Requirements for the lower half of a folding arm on a 28 g toy quadcopter. It carries the motor and turns on the frame. Datum: pivot axis, x along the arm, floor z = 0; mm.

- Frame post: 3 across at z 13, widening upward at 0.5° a side. Frame faces at z 12 and 18.9; pocket round the hub: radius 4.2; boss round the post: radius 2.4 to 2, top z 13.1.
- Frame stops touch the beam's sides 2.32 from the pivot axis; swing 115°.
- Motor: 6 × 15, axis x 15, from z 8 to 23. Two 0.5 leads leave its lower end and must reach the frame at the hub, between 165° and 302°, above z 13.7.
- Upper half: seam z 15.6; hub hole 4.47; spring finger at 181° to 225°, radius 3.2 to 4.65, down to z 13.05; lug 4.43 from the motor axis, 2.4 wide, top z 17.1.
- Foot: 3.8 across, shoulder z 5.3, neck 2.6 to z 6, then a 3.4 barb.
- Thrust 0.11 N; 1 m falls.
- Straight-opening mould; 400,000 a year.

This half does the turning, so it is PA6, injection moulded: it runs dry on the post and survives knocks. A sleeve with 0.12 mm of play bears on about 5.2 mm of post, and its outside centres the upper half. Its foot is hollow to clear the frame's boss.

The motor stands on a ledge at z 8, held by three crush ribs in a 6.1 mm bore. A hollow rib beside the pod brings the leads up. A fork in the beam pinches them, and they leave the hub through the finger's window, whose edge curls inward as a 1.3 mm radius, so folding doesn't kink them.

To close the arm without screws, two 0.6 mm legs carry a bar that snaps over the lug. They are free for 2.6 mm and spring 0.33 mm. Standing on the pod's curve, they are 1.05 mm deep across the bend, not 0.6: about 8% strain, once. PA6 dry from the mould may crack at that, so the part must be conditioned in moist air before the arm is closed. Under the motor, a 1.5 mm deep socket and a 2.8 mm hole in a 0.7 mm floor take the foot.

The part in CadQuery (millimetres):

```python
"""Arm bottom."""

import math
import cadquery as cq

REACH = 15
WALL = 0.9
DRAFT = 1
SHUT_DRAFT = 3
RING_LOW = 18.9
POST_D, POST_DRAFT, POST_END = 3, 0.5, 12.75
RIM_LOW = 12.8
LOBE_TOP = 12
SEAT_R = 2.4
SEAT_TOP_R = 2
SEAT_TOP = 13.1
ARM_WALL = 0.7
ARM_SEAM = 15.6
END_PLAY = 0.1
HUB_R = 4
HUB_LOW, HUB_TOP = LOBE_TOP + END_PLAY, RING_LOW - END_PLAY
SLEEVE_R, SLEEVE_FOOT_R, SLEEVE_FOOT_TOP = 2.25, 2.85, 13.8  # the arm's bearing
SLEEVE_PLAY = 0.12
SEAT_GAP = 0.15
HORN_AT, HORN_R = 135, 1.3  # the motor's leads bend round it when the arm is folded
BEAM_W = 4.6
POD_R = 3.7
POD_LOW = 3.8
POD_KNEE, POD_KNEE_R, POD_LOW_R = 7.2, 3.6, 2.9
POD_SOCKET, POD_FLOOR, POD_LEDGE_R = 1.5, 0.7, 2.5
RIB_W, RIB_REACH, RIB_LOW, RIB_R = 2.5, 4.8, 6.3, 0.5
LOOP_W, LOOP_R, LOOP_TOP, LOOP_CORNER = 4.6, 4.7, 18.3, 0.6
LOOP_LOW = 13.9
LOOP_GAP, LOOP_ROOT = 0.4, 14.6  # the legs are free down to their root
LOOP_EYE_W, LOOP_EYE_TOP = 2.8, 17.2
FORK_AT = 8.2
FORK_T = 0.6
FORK_SLOT = 0.42
INSIDE_R, LEAD_IN = 0.25, 0.25
FINGER_TO = 225
FINGER_SLIT = 14
FOOT_D = 3.8
FOOT_HOLE = 2.8
MOTOR_D, MOTOR_L, MOTOR_TOP = 6, 15, 23
MOTOR_PLAY = 0.1
MOTOR_GRIP = 0.09
GRIP_W = 1
GRIP_LOW_L = 6
LEAD_D = 0.5
LEDGE = RIM_LOW + WALL
LEADS_Z = LEDGE + 0.62
FOOT_SEAT = POD_LOW + POD_SOCKET
MOTOR_LOW = MOTOR_TOP - MOTOR_L


def lean(height, degrees=DRAFT):
    return height * math.tan(math.radians(degrees))


def oblong(x0, x1, y0, y1, z, radius=0):
    sketch = cq.Sketch().rect(x1 - x0, y1 - y0)
    if radius:
        sketch = sketch.vertices().fillet(radius).reset()
    return cq.Workplane("XY", origin=((x0 + x1) / 2, (y0 + y1) / 2, z)).placeSketch(sketch)


def turned(*profile, start=0, end=360):
    """A solid of revolution about z from corners (radius, z)."""
    solid = cq.Workplane("XZ").polyline(profile).close().revolve(end - start, (0, 0), (0, 1))
    return solid.rotate((0, 0, 0), (0, 0, 1), start) if start else solid


def drum(radius, z0, z1, draft=0, start=0, end=360):
    """A cylinder that narrows from z0 to z1."""
    return turned((0, z0), (radius, z0), (radius - lean(abs(z1 - z0), draft), z1), (0, z1), start=start, end=end)


def channel(to_z):
    """The leads' way along the beam, from the arm's seam down to to_z."""
    half = BEAM_W / 2 - ARM_WALL
    duct = oblong(0, REACH, -half, half, ARM_SEAM).extrude(to_z - ARM_SEAM, taper=DRAFT)
    return duct.faces("<Z").edges("<Y or >Y").fillet(INSIDE_R)


def crush_rib(end, length):
    """Stands in the motor's bore from one end of the can, with a ramp at its other end."""
    crest, start, ramp = (MOTOR_D - MOTOR_GRIP) / 2, end + length, math.copysign(1, length)
    return (
        cq.Workplane("XZ")
        .polyline([(crest, end), (POD_R, end), (POD_R, start), ((MOTOR_D + MOTOR_PLAY) / 2 + 0.07, start), (crest, start - ramp)])
        .close()
        .extrude(GRIP_W / 2, both=True)
    )


def sleeve_bore():
    """Follows the post's draft, with a lead-in at the top."""
    low, top = SEAT_TOP + SEAT_GAP, HUB_TOP - END_PLAY
    low_r, top_r = ((POST_D + SLEEVE_PLAY) / 2 + lean(z - POST_END - LEAD_IN, POST_DRAFT) for z in (low, top))
    return turned((0, low), (low_r, low), (top_r, top - LEAD_IN), (top_r + LEAD_IN, top), (0, top))


def arm_bottom_room():
    floor, slot, bore_r = HUB_LOW + ARM_WALL, RIB_W / 2 - ARM_WALL, (MOTOR_D + MOTOR_PLAY) / 2
    low, mouth = LEADS_Z - LEAD_D - 0.05, LEADS_Z + LEAD_D
    mouth_half = FORK_SLOT / 2 + ARM_SEAM - mouth
    fork_slot = (
        cq.Workplane("YZ")
        .polyline([(-FORK_SLOT / 2, low), (FORK_SLOT / 2, low), (FORK_SLOT / 2, mouth),
                   (mouth_half, ARM_SEAM), (-mouth_half, ARM_SEAM), (-FORK_SLOT / 2, mouth)])
        .close()
        .extrude(REACH)
    )
    fork = (
        oblong(FORK_AT - FORK_T / 2, FORK_AT + FORK_T / 2, -BEAM_W / 2, BEAM_W / 2, floor)
        .extrude(ARM_SEAM - floor)
        .cut(fork_slot)
    )
    room = channel(floor).cut(fork).union(drum(HUB_R - ARM_WALL, ARM_SEAM, floor, DRAFT))
    # the window for the leads and the finger; at its one side the wall curls in to the sleeve as a horn
    room = room.union(drum(HUB_R + 0.15, ARM_SEAM, floor, SHUT_DRAFT, start=HORN_AT, end=FINGER_TO + FINGER_SLIT))
    horn = turned((HORN_R - ARM_WALL, floor), (HORN_R, floor), (HORN_R, ARM_SEAM), (HORN_R - ARM_WALL, ARM_SEAM), end=180)
    room = room.cut(horn.translate((HUB_R - HORN_R - 0.08, 0, 0)).rotate((0, 0, 0), (0, 0, 1), HORN_AT))
    room = room.union(
        oblong(REACH - RIB_REACH + ARM_WALL - 0.1, REACH, -slot - 0.1, slot + 0.1, floor)
        .extrude(RIB_LOW + ARM_WALL - floor, taper=DRAFT)
    )
    # the motor stands on a ledge, gripped by three ribs
    bore = turned((0, ARM_SEAM), (bore_r + 0.06, ARM_SEAM), (bore_r, MOTOR_LOW), (POD_LEDGE_R + 0.1, MOTOR_LOW),
                  (POD_LEDGE_R - 0.1, FOOT_SEAT + POD_FLOOR), (FOOT_HOLE / 2, FOOT_SEAT + POD_FLOOR), (FOOT_HOLE / 2, FOOT_SEAT), (0, FOOT_SEAT))
    room = room.union(bore.translate((REACH, 0, 0)))
    for angle in (0, 120, 240):
        room = room.cut(crush_rib(MOTOR_LOW, GRIP_LOW_L).rotate((0, 0, 0), (0, 0, 1), angle).translate((REACH, 0, 0)))
    return room


def seat_hollow():
    return turned((0, HUB_LOW), (SEAT_R + SEAT_GAP, HUB_LOW), (SEAT_TOP_R + SEAT_GAP, SEAT_TOP + SEAT_GAP), (0, SEAT_TOP + SEAT_GAP))


def between_legs():
    return (
        oblong(0, LOOP_R + 1, -LOOP_EYE_W / 2 - 0.1, LOOP_EYE_W / 2 + 0.1, LOOP_LOW)
        .extrude(LOOP_EYE_TOP - LOOP_LOW, taper=SHUT_DRAFT)
    )


def loop_gaps():
    """The round-bottomed slits that free the latch's legs from the pod."""
    x0, x1, r = POD_R - 0.04, POD_R + LOOP_GAP, LOOP_GAP / 2
    gaps = (
        cq.Workplane("XZ")
        .moveTo(x0, ARM_SEAM)
        .lineTo(x0, LOOP_ROOT + r)
        .tangentArcPoint((x0 + r, LOOP_ROOT), relative=False)
        .lineTo(x1 - r, LOOP_ROOT)
        .tangentArcPoint((x1, LOOP_ROOT + r), relative=False)
        .lineTo(x1, ARM_SEAM)
        .close()
        .revolve(120, (0, 0), (0, 1))
        .rotate((0, 0, 0), (0, 0, 1), -60)
        .intersect(oblong(0, 2 * LOOP_R, -LOOP_W / 2, LOOP_W / 2, LOOP_LOW).extrude(LOOP_TOP - LOOP_LOW))
        .cut(between_legs())
    )
    return gaps.translate((REACH, 0, 0))


def loop_eye():
    eye = between_legs().cut(
        turned((0, LOOP_LOW), (POD_R - 0.1, LOOP_LOW), (POD_R, ARM_SEAM), (POD_R + 0.08, LOOP_EYE_TOP), (0, LOOP_EYE_TOP))
    )
    return eye.translate((REACH, 0, 0))


inside, floor, sleeve_top = POD_R + LOOP_GAP, HUB_LOW + ARM_WALL, HUB_TOP - END_PLAY
loop = (
    cq.Workplane("YZ", origin=(0, 0, LOOP_LOW))
    .rect(LOOP_W, LOOP_TOP - LOOP_LOW, centered=(True, False))
    .extrude(2 * LOOP_R)
    .edges("|X and >Z")
    .fillet(LOOP_CORNER)
    .intersect(
        turned((POD_R - 0.3, LOOP_LOW), (POD_R + 0.3, LOOP_LOW), (LOOP_R - 0.02, LOOP_ROOT), (LOOP_R, ARM_SEAM), (LOOP_R - 0.03, LOOP_TOP), (inside + 0.35, LOOP_TOP),
               (inside, LOOP_TOP - 0.6), (inside, ARM_SEAM), (POD_R - 0.3, ARM_SEAM), start=-60, end=60)
    )
)
rib = (
    oblong(REACH - RIB_REACH - 0.1, REACH, -RIB_W / 2 - 0.1, RIB_W / 2 + 0.1, HUB_LOW, RIB_R)
    .extrude(RIB_LOW - HUB_LOW, taper=DRAFT)
)
beam = oblong(0, REACH, -BEAM_W / 2, BEAM_W / 2, ARM_SEAM).extrude(HUB_LOW - ARM_SEAM, taper=DRAFT)
pod = turned((0, ARM_SEAM), (POD_R, ARM_SEAM), (POD_KNEE_R, POD_KNEE), (POD_LOW_R + 0.1, POD_LOW + 0.5), (POD_LOW_R - 0.3, POD_LOW),
             (FOOT_D / 2 + 0.15, POD_LOW), (FOOT_D / 2 + 0.03, POD_LOW + 0.15), (FOOT_D / 2, FOOT_SEAT), (0, FOOT_SEAT))
# the sleeve runs on the post, keeps the leads off it and centres the upper half; its foot is hollow over the frame's boss
sleeve = turned((0, floor), (SLEEVE_FOOT_R, floor), (SLEEVE_FOOT_R - 0.25, SLEEVE_FOOT_TOP), (SLEEVE_R, SLEEVE_FOOT_TOP),
                (SLEEVE_R - lean(sleeve_top - SLEEVE_FOOT_TOP, POST_DRAFT), sleeve_top), (0, sleeve_top))
arm = (
    loop.translate((REACH, 0, 0))
    .cut(loop_eye())
    .union(drum(HUB_R, ARM_SEAM, HUB_LOW, DRAFT))
    .union(beam)
    .union(rib)
    .union(pod.translate((REACH, 0, 0)))
    .cut(arm_bottom_room())
    .cut(loop_gaps())
    .union(sleeve)
    .cut(seat_hollow())
    .cut(sleeve_bore())
)

result = arm
```
